This bracket hangs a drone's camera gimbal, 130 g, under the belly on four silicone dampers.

Datum: the middle of four tapped posts, z up from their end faces. The posts take M2.5 screws at (±21, ±25.8). The belly itself is at z 1.2. The dampers button into the bracket at (±21, ±14.4). Their necks are 4.2 mm across and 1.5 mm long. Above the plate that holds them, each damper's head, safety nut and screw end rise 4 mm and must clear the belly. The damped box below is 50 mm wide, and the face it hangs from should lie 4.7 mm under the posts.

A hard landing multiplies the weight by six, to about 8 N. Salt spray gets everywhere. We build 3,000 a year and don't want a special tool for this piece.

The dampers' heads need 4 mm under the belly, but the posts leave only 1.2. So the plate must drop between the posts and the dampers. A step of 3.2 mm puts its upper face 4.4 mm under the belly, 0.4 clear of the screw ends.

Laser-cut and bent sheet does this without a special tool. The damper's neck sets the thickness at 1.5 mm. Aluminium 5052 bends at a radius equal to that thickness without cracking, and anodising guards it from the spray.

The blank is 50 mm wide, and its ends are notched into four ears 8 mm wide, so each bend is short. The ears slope at 55 degrees, which fits the step between damper and post. An ear's two bends then lie only 3.9 mm apart, too close for a V-die, so a stock joggle tool, shimmed to the step, presses both in one stroke. A quarter of the load, 2 N at 11.4 mm, stresses an ear by 23 / 3 = 8 MPa. With so little stress, a 33 × 27 mm window in the middle costs nothing and saves weight.

The model, in CadQuery:

```python
"""Gimbal bracket."""

import math
import cadquery as cq

CORNERS = [(-1, -1), (1, -1), (1, 1), (-1, 1)]  # the signs of x and y at the four corners
MOUNT_X = 21
MOUNT_DY = 25.8
BRACKET_T, BRACKET_STEP, BRACKET_BEND, BRACKET_FLAT = 1.5, 3.2, 55, 19.3
DAMPER_DY = 14.4
DAMPER_NECK = 4.2
BOX_W = 50


def tan(angle):
    return math.tan(math.radians(angle))


def bracket_profile():
    """The edge view of the bracket, (y, z), with sharp bends."""
    knee, end = BRACKET_FLAT + BRACKET_STEP / tan(BRACKET_BEND), MOUNT_DY + 3.6
    mitre = BRACKET_T / 2 * tan(BRACKET_BEND / 2)
    half = [
        (BRACKET_FLAT + mitre, 0),
        (knee + mitre, BRACKET_STEP),
        (end, BRACKET_STEP),
        (end, BRACKET_STEP + BRACKET_T),
        (knee - mitre, BRACKET_STEP + BRACKET_T),
        (BRACKET_FLAT - mitre, BRACKET_T),
    ]
    return half + [(-y, z) for y, z in half[::-1]]


DAMPERS = [(a * MOUNT_X, b * DAMPER_DY) for a, b in CORNERS]
MOUNTS = [(a * MOUNT_X, b * MOUNT_DY) for a, b in CORNERS]
BRACKET_EAR, BRACKET_NOTCH, BRACKET_WINDOW = 8, 17.5, (33, 27)


def upright():
    """A workplane below the bracket, for tools 16 high."""
    return cq.Workplane("XY", origin=(0, 0, -8))


def bracket_plan():
    """The bracket from above."""
    outline = upright().rect(BOX_W, 2 * (MOUNT_DY + 3.6)).extrude(16).edges("|Z").fillet(3.5)
    window = upright().rect(*BRACKET_WINDOW).extrude(16).edges("|Z").fillet(3)
    notch = upright().rect(BOX_W - 2 * BRACKET_EAR, 20).extrude(16).edges("|Z").fillet(1)
    dampers = upright().pushPoints(DAMPERS).circle(DAMPER_NECK / 2).extrude(16)
    mounts = upright().pushPoints(MOUNTS).circle(1.4).extrude(16)
    return (
        outline.cut(window)
        .cut(notch.translate((0, BRACKET_NOTCH + 10, 0)))
        .cut(notch.translate((0, -BRACKET_NOTCH - 10, 0)))
        .cut(dampers)
        .cut(mounts)
    )


# inner bends first, then the outer ones
strip = (
    cq.Workplane("YZ", origin=(-BOX_W / 2, 0, 0))
    .polyline(bracket_profile())
    .close()
    .extrude(BOX_W)
    .edges("|X and (not (<Z or >Z or <Y or >Y))")
    .fillet(BRACKET_T)
    .edges("|X and (<Z or >Z) and (not (<Y or >Y))")
    .fillet(2 * BRACKET_T)
)

result = strip.intersect(bracket_plan())
```
